Something must stop a pivot pin from walking out of its fork. The pin is 25 mm across and sits in a 25 mm hole in a flat steel cheek, which is rounded to a 38 mm radius about the pin. The pin's end stands 0.4 mm out of the cheek and has an M8 thread on its axis, 23 mm deep. The fork must stay free, so don't pinch the cheek.

Sideways pushes on the arm can press the pin outward with about 200 N. People and hoses pass close by, so nothing should stick out that could catch. There are two pins in each machine, with both ends to cover, and 20 machines a year: 80 pieces.

A round cap on the pin's end does it. It seats on the pin, which stands 0.4 mm proud, so that gap remains to the cheek and the fork can't be pinched. At 44 mm across it overlaps the 25 mm hole by 9.5 mm all round and stays well inside the cheek's 38 mm radius.

One M8 countersunk screw holds it, so no head sticks out. The countersink is 17.9 mm wide and 4.5 mm deep. In a 6 mm cap that leaves 1.5 mm of straight 9 mm hole below it. The outer edge has a 1 mm chamfer, so sleeves and hoses slide over it.

With 200 N to hold, strength is no question. Free-cutting steel turns quickly from bar, and the cap isn't welded, so its lead does no harm. Zinc plating protects it.

The part in build123d (millimetres):

```python
"""Pin cap."""

from functools import cache
from build123d import *

LEAD = 1  # lead-in chamfers
CLEAR = {4: 4.5, 5: 5.5, 6: 6.6, 8: 9, 10: 11, 12: 13.5, 16: 17.5, 20: 22}
PIN_CAP_D = 44
PIN_CAP_T = 6


def half_section(*points):
    """Radius and height of each corner of a turned piece."""
    with BuildSketch(Plane.XZ) as sketch:
        with BuildLine():
            Polyline(*points, close=True)
        make_face()
    return sketch.sketch


def sunk_d(d):
    return 2.24 * d  # head of ISO 10642


@cache
def make_pin_cap():
    r, bore, sunk = PIN_CAP_D / 2, CLEAR[8] / 2, sunk_d(8) / 2
    with BuildPart() as cap:
        revolve(half_section((bore, 0), (r, 0), (r, PIN_CAP_T - LEAD), (r - LEAD, PIN_CAP_T), (sunk, PIN_CAP_T), (bore, PIN_CAP_T - sunk + bore)), Axis.Z)
    return cap.part


result = make_pin_cap()
```
